- Houses the last gear pair of a robot's track drive and joins reducer, hull and bearing cover.
- Datum: the hull's seat face, outward positive, and the reducer's axis. 0° points away from the sprocket axis, which lies 86 mm off.
- Seat: M8 threads at radius 65 (0°, ±60°) and 77 (±120°). Its opening clears an 84 mm round, and two corners reach radius 67.
- Reducer: 80 mm round flange at −15, pilot 60 x 3, four M6 threads on a 70 circle. They stand 19° one way on the left drive and 19° the other way on the right.
- Gears: tip diameters 82 on the reducer's axis and 98 on the sprocket's, from 6 to 22. The pinion's 35 mm hub reaches down to −11. The sprocket shaft's 39 mm collar reaches down to 3.5.
- The cover carries the shaft's bearings and closes at 23.
- Peak loads: 2.7 kN at the teeth, 289 N m from the cover.
- Grease inside, mud outside. 240 a year.

Gear centres depend on this part, so it is milled from 6061 plate in two set-ups and anodised. A 60.03 mm bore centres the reducer. Two 5 mm dowels place the cover that holds the other shaft.

The pockets clear the tooth tips by 1.5 mm at the pinion and 1 mm at the gear. A 2.5 mm deep recess in the 5 mm floor makes room for the shaft's collar.

The walls are 13 mm thick, enough for eight M6 threads that tie down the cover and pass on its 289 N m. An 8 mm flange spreads this to the five seat screws, and its 74 mm radius covers the opening's far corners.

A round pad, 83.6 mm across, reaches 15 mm into the hull to meet the reducer. It has 0.2 mm of play to three sides of the opening. The fourth side lies 12 mm off, so that way the seat screws alone place the case.

The case is symmetrical about the line of centres and has eight reducer holes, four for each hand. One part then serves both sides, and the reducer's flange covers the unused holes.

The model, in FreeCAD:

```python
"""Gear case. The origin lies in the seat face on the sprocket's axis, z outward; the reducer's axis is at x = 86."""

import math
import FreeCAD as App
import Part
from FreeCAD import Vector

DRIVE_MODULE, PINION_TEETH, GEAR_TEETH, DRIVE_ANGLE = 2, 39, 47, 150
DRIVE_CENTRES = DRIVE_MODULE * (PINION_TEETH + GEAR_TEETH) / 2
WINDOW_PLAY = 2
CASE_H, CASE_FLOOR, CASE_WALL, GEAR_ROOM, PINION_ROOM = 23, 5, 13, 50, 42.5
FLANGE_T, FLANGE_R, FLANGE_EDGE, FLANGE_EAR = 8, 74, 9, (77, 120)
SHAFT_COLLAR = 2.5
REDUCER_D = 80
REDUCER_PILOT = 60
REDUCER_PCD = 70
REDUCER_BACK, PAD_R = -15, REDUCER_D / 2 + WINDOW_PLAY - 0.2  # the pad for the reducer has 0.2 of play to three sides of the hull's opening
MOTOR_ANGLE = 86
LEAD_IN = 0.5
PITCHES = {3: 0.5, 4: 0.7, 5: 0.8, 6: 1, 8: 1.25, 10: 1.5, 12: 1.75}
UP, DOWN = Vector(0, 0, 1), Vector(0, 0, -1)


def polar(r, angle, centre=(0, 0)):
    return (centre[0] + r * math.cos(math.radians(angle)), centre[1] + r * math.sin(math.radians(angle)))


def spots(points, z=0):
    return [Vector(*p, z) for p in points]


def belted(circles, z=0):
    """The figure that a belt makes round circles (x, y, r), listed anticlockwise."""
    lines = tangents(circles)
    edges = []
    for (a, b, normal), (_, _, following) in zip(lines, lines[1:] + lines[:1]):
        middle = normal + (following - normal) % 360 / 2
        start = Vector(*polar(a[2], normal, a), z)
        end, crest, leave = [Vector(*polar(b[2], angle, b), z) for angle in (normal, middle, following)]
        edges += [Part.LineSegment(start, end).toShape(), Part.Arc(end, crest, leave).toShape()]
    return Part.Face(Part.Wire(edges))


def tangents(circles):
    return [(a, b, math.degrees(math.atan2(b[1] - a[1], b[0] - a[0]) - math.acos((a[2] - b[2]) / math.dist(a[:2], b[:2])))) for a, b in zip(circles, circles[1:] + circles[:1])]


def holes(d, depth, places, into=DOWN):
    """Drills to cut from the part; each place lies on the face, and into points into the material."""
    return [Part.makeCylinder(d / 2, depth, p, into) for p in places]


def blind(d, depth, places):
    point = d / 2 * math.tan(math.radians(20))
    return holes(d, depth, places) + [Part.makeCone(d / 2, 0, point, p + DOWN * depth, DOWN) for p in places]


def tapped(d, depth, places):
    """A blind thread, with its core drilled three pitches deeper."""
    return holes(d, depth, places) + blind(round(d - PITCHES[d] + 0.01, 1), depth + 3 * PITCHES[d], places)


def lead_in(d, places, into=DOWN):
    return [Part.makeCone(d / 2 + LEAD_IN, d / 2, LEAD_IN, p, into) for p in places]


CASE_SCREWS = [polar(GEAR_ROOM + CASE_WALL / 2, a) for a in (82, 147, 213, 278)] + [polar(PINION_ROOM + CASE_WALL / 2, a, (DRIVE_CENTRES, 0)) for a in (-82, -28, 28, 82)]
CASE_DOWELS = [polar(GEAR_ROOM + CASE_WALL / 2, 180), polar(PINION_ROOM + CASE_WALL / 2, 0, (DRIVE_CENTRES, 0))]
FLANGE_EARS = [polar(FLANGE_EAR[0], s * FLANGE_EAR[1], (DRIVE_CENTRES, 0)) for s in (-1, 1)]
FLANGE_SCREWS = [polar(FLANGE_R - FLANGE_EDGE, a, (DRIVE_CENTRES, 0)) for a in (-60, 0, 60)] + FLANGE_EARS
REDUCER_HOLES = [polar(REDUCER_PCD / 2, a + s * (DRIVE_ANGLE - MOTOR_ANGLE), (DRIVE_CENTRES, 0)) for a in (45, 135, 225, 315) for s in (-1, 1)]  # four for each hand
FLANGE_OUTLINE = [(*FLANGE_EARS[0], FLANGE_EDGE), (DRIVE_CENTRES, 0, FLANGE_R), (*FLANGE_EARS[1], FLANGE_EDGE)]
CASE_OUTLINE = [(0, 0, GEAR_ROOM + CASE_WALL), (DRIVE_CENTRES, 0, PINION_ROOM + CASE_WALL)]

pad = Vector(DRIVE_CENTRES, 0, REDUCER_BACK)
flange = belted(CASE_OUTLINE[:1] + FLANGE_OUTLINE).extrude(UP * FLANGE_T)
body = belted(CASE_OUTLINE).extrude(UP * CASE_H)
seat = Part.makeCylinder(PAD_R, -REDUCER_BACK, pad)
seat = seat.makeChamfer(LEAD_IN, [e for e in seat.Edges if e.CenterOfMass.z < REDUCER_BACK + LEAD_IN])
case = flange.fuse(body).fuse(seat).removeSplitter()

room = belted([(0, 0, GEAR_ROOM), (DRIVE_CENTRES, 0, PINION_ROOM)], CASE_FLOOR).extrude(UP * CASE_H)
case = case.cut(room)

tools = holes(44, SHAFT_COLLAR, [Vector(0, 0, CASE_FLOOR)])
tools += holes(50, CASE_FLOOR - REDUCER_BACK, [pad], UP)
tools += holes(REDUCER_PILOT + 0.03, 4, [pad], UP)
tools += lead_in(REDUCER_PILOT + 0.03, [pad], UP)
tools += holes(6.6, CASE_FLOOR - REDUCER_BACK, spots(REDUCER_HOLES, CASE_FLOOR))
tools += holes(11, 6, spots(REDUCER_HOLES, CASE_FLOOR))
tools += holes(9, FLANGE_T, spots(FLANGE_SCREWS, FLANGE_T))
tools += tapped(6, 15, spots(CASE_SCREWS, CASE_H))
tools += holes(5, 8, spots(CASE_DOWELS, CASE_H))
tools += blind(4.8, 10, spots(CASE_DOWELS, CASE_H))

result = case.cut(tools).removeSplitter()
Part.show(result)
```
